- Upper shell of the instrument beam, about 1.3 m above ground, on an orchard cart.
- Datum: mid-length, at the underside of the beam's tray.
- The tray's upright sides are 192 mm apart outside and end 52 mm up. Each has M4 threads 41 mm up, at ±170 and ±510 lengthwise.
- End plates, cut to suit this shell, have their inner faces at ±568.
- Two antennas stand on top at ±465. Each has a flat base 146 mm across, a 5/8 inch bolt from below, and a 14 mm lead socket 42 mm nearer the middle.
- A stop button for a 22 mm panel hole sits on the left side, 415 mm forward and 80 up. Its body reaches 47 mm in.
- Instruments inside stand up to 36 mm high.
- Rain, spray and branches; IP54. Mass this high costs stability. 100 a year.

This shell is a roof, so it laps outside the tray. Its sides come down to 26 mm above the datum and cover the tray's edges by 26 mm, and water runs past the joint.

I bend it from 2 mm 5052 aluminium. It weighs about 2.4 kg, where steel would weigh 7, high on the cart. Four bends need no tool of their own at 100 a year.

It is 196 mm wide and its top is 136 mm above the datum, which leaves about 98 mm above the instruments for cables. The upper corners are sloped, 15 mm across by 13 down, so branches slide off, and the top stays wide enough for the antennas' bases.

It stops 0.8 mm short of each end plate, to leave a seam for sealant. The side holes are 5.2 mm for M4 screws, because eight must line up over more than a metre. Antenna bolts get 16.5 mm holes, their leads 18, the button 22.3.

The part in FreeCAD (millimetres):

```python
"""Beam cover."""

import math

import FreeCAD as App
import Part
from FreeCAD import Vector

CLEAR = {3: 3.4, 4: 4.5, 5: 5.5, 6: 6.6, 8: 9, 10: 11}  # clearance holes, ISO 273
EDGE_BREAK = 0.4  # on cut edges that a hand meets, where the sheet is too large to tumble
BEAM_X, BEAM_Y, BEAM_H, BEAM_T = 98, 568, 136, 2
BELLY_H = 26
CROWN_X = 83
CROWN_H = 13
CROWN_Y = BEAM_Y - 0.8  # the cover ends short of the caps, for the sealant
BEAM_SCREW_YS, BEAM_SCREW_Z = (-510, -170, 170, 510), 41
ANTENNA_Y = 465
ANTENNA_STUD = 15.875
COAX_OFF = 42
STOP_Y = -415
STOP_Z = 80
STOP_HOLE = 22.3
ACROSS = App.Placement(Vector(0, 0, 0), App.Rotation(Vector(1, 0, 0), 90))  # x and z, seen from the front


def rounded(points, radii):
    """Edges of an open polyline with an arc at each inner corner."""
    edges = []
    start = points[0]
    for before, corner, after, r in zip(points, points[1:], points[2:], radii):
        u = (before - corner).normalize()
        v = (after - corner).normalize()
        half = u.getAngle(v) / 2
        middle = (u + v).normalize()
        setback = r / math.tan(half)
        first, last = corner + u * setback, corner + v * setback
        edges.append(Part.LineSegment(start, first).toShape())
        edges.append(Part.Arc(first, corner + middle * (r / math.sin(half) - r), last).toShape())
        start = last
    edges.append(Part.LineSegment(start, points[-1]).toShape())
    return edges


def bent(points, t, r):
    """Section of a bent sheet: the points run along one face, the metal lies to their left, r is the inside radius."""
    path = [Vector(x, y, 0) for x, y in points]
    ways = [(b - a).normalize() for a, b in zip(path, path[1:])]
    lefts = [Vector(-w.y, w.x, 0) for w in ways]
    mitres = [lefts[0], *[(a + b) * (1 / (1 + a.dot(b))) for a, b in zip(lefts, lefts[1:])], lefts[-1]]
    other = [p + m * t for p, m in zip(path, mitres)]
    outside = [a.cross(b).z > 0 for a, b in zip(ways, ways[1:])]
    edges = rounded(path, [r + t * o for o in outside])
    edges.append(Part.LineSegment(path[-1], other[-1]).toShape())
    edges += rounded(other[::-1], [r + t * (not o) for o in outside[::-1]])
    edges.append(Part.LineSegment(other[0], path[0]).toShape())
    return Part.Face(Part.Wire(edges))


BEAM_CROWN = [(BEAM_X, BELLY_H), (BEAM_X, BEAM_H - CROWN_H), (CROWN_X, BEAM_H), (-CROWN_X, BEAM_H), (-BEAM_X, BEAM_H - CROWN_H), (-BEAM_X, BELLY_H)]
blank = False

section = bent(BEAM_CROWN, BEAM_T, BEAM_T).transformed(ACROSS.toMatrix())
cover = section.translated(Vector(0, -CROWN_Y, 0)).extrude(Vector(0, 2 * CROWN_Y, 0))
if not blank:  # both long edges, and the outside of each end, where the chamfer runs on round the bends
    long_edges = [e for e in cover.Edges if e.CenterOfMass.z < BELLY_H + 0.001 and e.Length > CROWN_Y]
    end_edges = [e for e in cover.Edges if e.CenterOfMass.z > BEAM_H - 0.001 and abs(e.CenterOfMass.y) > CROWN_Y - 0.001]
    cover = cover.makeChamfer(EDGE_BREAK, long_edges + end_edges)

holes = [Part.makeCylinder((CLEAR[4] + 0.7) / 2, 2 * BEAM_X, Vector(-BEAM_X, y, BEAM_SCREW_Z), Vector(1, 0, 0)) for y in BEAM_SCREW_YS]
holes.append(Part.makeCylinder(STOP_HOLE / 2, BEAM_X, Vector(0, STOP_Y, STOP_Z), Vector(1, 0, 0)))
for s in (-1, 1):
    holes.append(Part.makeCylinder((ANTENNA_STUD + 0.625) / 2, BEAM_H, Vector(0, s * ANTENNA_Y, 0)))
    holes.append(Part.makeCylinder(18 / 2, BEAM_H, Vector(0, s * (ANTENNA_Y - COAX_OFF), 0)))

result = cover.cut(holes)
Part.show(result)
```
